This part closes the rear of an 88 mm actuator barrel and cools its drive board. Measure z rearward from the joint face, and angles from x, with y at 90 degrees.

The barrel offers a spigot 75.92 mm across and 3 mm high, eight M2.5 threads 6 mm deep on an 82 mm circle from 37 degrees, and a 2.5 mm dowel at 205.75 degrees, 2.5 mm proud. The board's rear face is at z 10.2. Its middle 42 mm carries a 2 mm soft pad that needs 0.4 mm of squeeze.

Two sockets must be reachable: 10.2 × 5.2 mm at (-7.5, -8), up to z 20.9, and 13.15 × 8.8 mm at (-8, 5.9), up to z 20.1. Two 3 mm lamps at (-2, ±16) must show. Outside the pad, internal plugs reach z 18.2, up to 36 mm from the axis.

Fitters stand the unit on this end. The machine's cables need an M3 clip point. Dry hall; 500 a year.

The sockets have to be reachable, yet the unit rests on this end, so I sink them in a well. At 24 mm long, the cover's rim stands 3.1 mm behind the taller socket.

I turn it from 6061 bar, which conducts heat well and needs no casting tool at 500 a year, then mill the pockets and windows. The well's floor starts at z 11.8, which is 10.2 + 2 - 0.4, so closing the cover squeezes the pad correctly. The floor is 2.5 mm thick. The 38 mm bore just holds the signal socket's window, whose rounded far corner reaches about 18.2 mm from the axis.

Round the well I cut a room to z 21.5, 3.3 mm behind the plugs. The socket windows are 0.5 mm larger a side. The board's screw holes allow 0.1 mm of shift and the register 0.04 mm, 0.14 mm in all. With 1.5 mm window corners a square socket could shift only 0.09 mm cornerwise before it touched, and 3.2 mm lamp holes would give 0.1 mm, so a cover could jam. The window corners are therefore 1 mm, cut with a 2 mm cutter, which gives 0.29 mm, and the lamp holes are 3.5 mm, which gives 0.25 mm. A 76 mm register centres the cover, and a 2.6 mm hole over the dowel clocks it. The screw pockets are 3.5 mm deep, so the 2.5 mm heads sit 1 mm below the rear face. The clip's M3 thread is beside them.

The model, in FreeCAD:

```python
"""Rear cover."""

import math

import FreeCAD as App
import Part
from FreeCAD import Vector

PITCH = {2: 0.4, 2.5: 0.45, 3: 0.5, 4: 0.7, 5: 0.8, 15: 1}
TAP_DRILL = {2: 1.6, 2.5: 2.05, 3: 2.5, 4: 3.3, 5: 4.2}
CLEAR = {2: 2.4, 2.5: 2.9, 3: 3.4}
TAP_RUN_OUT = 3  # pitches drilled under a blind thread
MOUTH = 0.4  # chamfer on a tapped or reamed hole, on diameter
RING_W = 16
BRIM_W = 3
BARREL_D, FRONT_L, MIDDLE_L, COVER_L = 88, 40, 27, 24
SEAM = 0.5
TIE_PCD, TIE_THREAD, TIE_POCKET_W = 82, 2.5, 5
MIDDLE_ANGLES = [14.5 + 45 * k for k in range(8)]
COVER_ANGLES, COVER_POCKET_DEPTH = [a + 22.5 for a in MIDDLE_ANGLES], 3.5
DOWEL_D = 2.5
DOWEL_DEPTH = 3.5
DOWEL_PLAY = 0.1
DOWEL_ANGLE = MIDDLE_ANGLES[4] + 11.25
REGISTER_D = 76
REAR_SPIGOT_L = 3
MIDDLE_SPIGOT_L = 8
MIDDLE_WALL = 6
COVER_BORE, COVER_WALL, WELL_BORE, WELL_D = 74, 2.5, 38, 42  # the sockets stand in a well, below the rear face
CLIP_THREAD, CLIP_DEPTH, CLIP_PCD, CLIP_ANGLE = 3, 6, 81, MIDDLE_ANGLES[4]  # for the P-clip of the machine's cables
FRONT_AT = RING_W + BRIM_W
MIDDLE_AT = FRONT_AT + FRONT_L
COVER_AT = MIDDLE_AT + MIDDLE_L
WALL_FRONT = MIDDLE_AT - MIDDLE_SPIGOT_L
WALL_REAR = WALL_FRONT + MIDDLE_WALL
BOARD_T = 1.6
LONG_STANDOFF = 30
SHORT_STANDOFF = 6
ENCODER_BOARD_AT = WALL_REAR + LONG_STANDOFF
DRIVE_BOARD_AT = ENCODER_BOARD_AT + BOARD_T + SHORT_STANDOFF
PAD_T = 2
PAD_SQUEEZE = 0.4
POWER_SOCKET = dict(body=(10.2, 5.2, 10.7), offset=0, spot=(-7.5, 8, 0))  # XT30
SIGNAL_SOCKET = dict(body=(13.15, 7.4, 9.9), offset=0.3, ramp=1.4, spot=(-8, -5.5, 0))  # Micro-Fit 43045-0612
LAMPS = [dict(spot=(-2, y, 0)) for y in (16, -16)]
WINDOW_PLAY = 0.5
WINDOW_CORNER = 1  # a larger radius would catch the sockets' square corners
LAMP_HOLE_D = 3.5

UP, DOWN = Vector(0, 0, 1), Vector(0, 0, -1)


def C(size):
    """A chamfered corner of a section."""
    return "chamfer", size


def R(size):
    """A rounded corner of a section."""
    return "fillet", size


WELL_Z = DRIVE_BOARD_AT + BOARD_T + PAD_T - PAD_SQUEEZE - COVER_AT
WELL_FLOOR_Z = WELL_Z + COVER_WALL
COVER_SECTION = (
    [(BARREL_D, 0, C(SEAM)), (BARREL_D, COVER_L, C(SEAM))],
    [(REGISTER_D, 0, C(0.6)), (REGISTER_D, REAR_SPIGOT_L + 1, R(0.4)), (COVER_BORE, REAR_SPIGOT_L + 1, C(0.3)), (COVER_BORE, WELL_Z), (0, WELL_Z),
     (0, WELL_FLOOR_Z), (WELL_BORE, WELL_FLOOR_Z, R(0.4)), (WELL_BORE, COVER_L, C(SEAM))])


def half_section(outside, inside):
    """The face that a round piece is revolved from; its corners are square."""
    corners = outside + inside[::-1]
    points = [Vector(d / 2, 0, z) for d, z, *_ in corners]
    edges, ends = [], []
    for i, (point, corner) in enumerate(zip(points, corners)):
        start = end = point
        if len(corner) > 2:
            finish, size = corner[2]
            back = (points[i - 1] - point).normalize() * size
            ahead = (points[(i + 1) % len(points)] - point).normalize() * size
            start, end = point + back, point + ahead
            if finish == "fillet":
                middle = point + (back + ahead) * (1 - math.sqrt(0.5))
                edges.append(Part.Arc(start, middle, end).toShape())
            else:
                edges.append(Part.LineSegment(start, end).toShape())
        ends.append((start, end))
    for i in range(len(ends)):
        edges.append(Part.LineSegment(ends[i - 1][1], ends[i][0]).toShape())
    return Part.Face(Part.Wire(Part.sortEdges(edges)[0]))


def circle_of(shape, pcd, angles):
    """Copies of a shape on a bolt circle."""
    return [shape.translated(Vector(pcd / 2, 0, 0)).rotated(Vector(0, 0, 0), UP, a) for a in angles]


def drill_depth(thread, depth):
    return depth + TAP_RUN_OUT * PITCH[thread]


def countersunk_hole(radius, mouth_radius, depth, z, direction):
    """A hole with a 90 degree countersink, from a face at z into the part."""
    sink = mouth_radius - radius
    mouth = Part.makeCone(mouth_radius, radius, sink, Vector(0, 0, z), direction)
    return mouth.fuse(Part.makeCylinder(radius, depth - sink, Vector(0, 0, z) + direction * sink, direction))


def tapped_hole(thread, depth, z, mouth=MOUTH):
    hole = countersunk_hole(thread / 2, (thread + mouth) / 2, depth, z, DOWN)
    drill = Part.makeCylinder(TAP_DRILL[thread] / 2, drill_depth(thread, depth), Vector(0, 0, z), DOWN)
    return hole.fuse(drill).removeSplitter()


def screw_pockets(pcd, angles, width, z, depth):
    """Pockets for screw heads, open to the outside."""
    r = width / 2
    arc = Part.Arc(Vector(0, r, z), Vector(-r, 0, z), Vector(0, -r, z)).toShape()
    sides = Part.makePolygon([Vector(0, -r, z), Vector(2 * width, -r, z), Vector(2 * width, r, z), Vector(0, r, z)])
    pocket = Part.Face(Part.Wire([arc] + sides.Edges)).extrude(DOWN * depth)
    return circle_of(pocket, pcd, angles)


def window(socket, play):
    """Middle and size of a socket's window in the cover or the pad; the board faces the other way, so its y is their -y."""
    (x, y, _), (length, width, _), ramp = socket["spot"], socket["body"], socket.get("ramp", 0)
    return (x, -y - socket["offset"] + ramp / 2), (length + 2 * play, width + ramp + 2 * play)


LAMP_SPOTS = [(lamp["spot"][0], -lamp["spot"][1]) for lamp in LAMPS]

cover = half_section(*COVER_SECTION).revolve(Vector(0, 0, 0), UP, 360)
cover = cover.cut(screw_pockets(TIE_PCD, COVER_ANGLES, TIE_POCKET_W, COVER_L, COVER_POCKET_DEPTH))
cover = cover.cut(circle_of(Part.makeCylinder(CLEAR[TIE_THREAD] / 2, COVER_L), TIE_PCD, COVER_ANGLES))

dowel_hole = countersunk_hole((DOWEL_D + DOWEL_PLAY) / 2, DOWEL_D / 2 + MOUTH, DOWEL_DEPTH, 0, UP)
cover = cover.cut(circle_of(dowel_hole, TIE_PCD, [DOWEL_ANGLE]))
cover = cover.cut(circle_of(tapped_hole(CLIP_THREAD, CLIP_DEPTH, COVER_L), CLIP_PCD, [CLIP_ANGLE]))

# room for plugs and capacitors
room_l = COVER_L - COVER_WALL - WELL_Z
room = Part.makeCylinder(COVER_BORE / 2, room_l, Vector(0, 0, WELL_Z))
room = room.cut(Part.makeCylinder(WELL_D / 2, room_l, Vector(0, 0, WELL_Z)))
cover = cover.cut(room)

# windows for the sockets and lamps
windows = []
for (x, y), (length, width) in (window(socket, WINDOW_PLAY) for socket in (POWER_SOCKET, SIGNAL_SOCKET)):
    box = Part.makeBox(length, width, COVER_WALL, Vector(x - length / 2, y - width / 2, WELL_Z))
    windows.append(box.makeFillet(WINDOW_CORNER, [e for e in box.Edges if e.BoundBox.ZLength > COVER_WALL / 2]))
for x, y in LAMP_SPOTS:
    windows.append(Part.makeCylinder(LAMP_HOLE_D / 2, COVER_WALL, Vector(x, y, WELL_Z)))
cover = cover.cut(windows)

result = cover.removeSplitter()
Part.show(result)
```
